- Moving end of a push-button air valve; it backs the O-ring that closes the valve and takes the return spring.
- Datum: the face toward the O-ring. The ring is 2.4 mm bore by 1 mm cord.
- The button's stem comes through the ring and ends in an M2 thread 3.2 mm long.
- Everything moves in a 5.25 mm bore. There is 12.65 mm from the datum face to the bore's floor with the valve shut, and the stroke is 1.5 mm.
- The spring is 4 mm outside, of 0.45 mm wire. It pushes with 5 N shut and 7.5 N open, and needs 7.65 mm of length when shut.
- Air entering along the stem, through 0.9 mm², must get past this part freely.
- Room air, rough vacuum behind. 500 a year.

Air has to pass a part that nearly fills its bore, so I start from hexagon bar. At 4 mm across flats the corners measure 4.6 mm and run in the 5.25 mm bore, while the flats leave 21.65 − 13.86 = 7.79 mm² open, over eight times the inlet.

The body is 5 mm long, which with the 7.65 mm spring fills the 12.65 mm available. An M2 thread 3.9 mm deep takes all of the stem's 3.2 mm, so the face comes up to the stem's shoulder. Behind it a 2.8 mm spigot, 1.5 mm long, enters the spring's 3.1 mm bore and keeps it central; its end is chamfered to find the coil.

Free-cutting brass turns cleanly, taps well at M2 and does not rust in moist room air. The sealing face and thread are cut in one chucking, so the face is square to the stem.

CAD program (build123d, mm):

```python
"""Vent poppet. Backs the valve's O-ring and centres the spring; the air passes its six flats"""

import math
from build123d import *

DOWN = (Align.CENTER, Align.CENTER, Align.MAX)
LEAD_D, LEAD = 4.76, IN / 100  # 3/16-100 UNS, an entry in the thread tables that this part does not use
PITCH = {2: 0.4, 2.5: 0.45, 3: 0.5, 4: 0.7, 5: 0.8, 6: 0.75, 8: 0.75, LEAD_D: LEAD}
TAP_DRILL = {2: 1.6, 2.5: 2.05, 3: 2.5, 4: 3.3, 5: 4.2, 6: 5.25, 8: 7.25, LEAD_D: 4.5}
DRILL_POINT = 140
VENT_CHAMFER = 0.3
STEM_THREAD = 2
POPPET_HEX, POPPET_H, POPPET_TAP_L, SPIGOT_D, SPIGOT_H = 4, 5, 3.9, 2.8, 1.5


def drilled(d, depth):
    """A blind hole with its drill point, down from the origin."""
    with BuildPart() as hole:
        Cylinder(d / 2, depth, align=DOWN)
        with Locations((0, 0, -depth)):
            Cone(0, d / 2, d / 2 / math.tan(math.radians(DRILL_POINT / 2)), align=DOWN)
    return hole.part


def tap_drill_depth(d, depth):
    return depth + 2 * PITCH[d]


def tapped(d, depth):
    """A blind thread and its tap drill's hole, down from the origin."""
    with BuildPart() as hole:
        Cylinder(d / 2, depth, align=DOWN)
        add(drilled(TAP_DRILL[d], tap_drill_depth(d, depth)))
    return hole.part


with BuildPart() as poppet:
    with BuildSketch():
        RegularPolygon(POPPET_HEX / 2, 6, major_radius=False)
    extrude(amount=-POPPET_H)
    with Locations((0, 0, -POPPET_H)):
        Cylinder(SPIGOT_D / 2, SPIGOT_H, align=DOWN)
    chamfer(poppet.edges().sort_by(Axis.Z)[0], VENT_CHAMFER)
    add(tapped(STEM_THREAD, POPPET_TAP_L), mode=Mode.SUBTRACT)

result = poppet.part
```
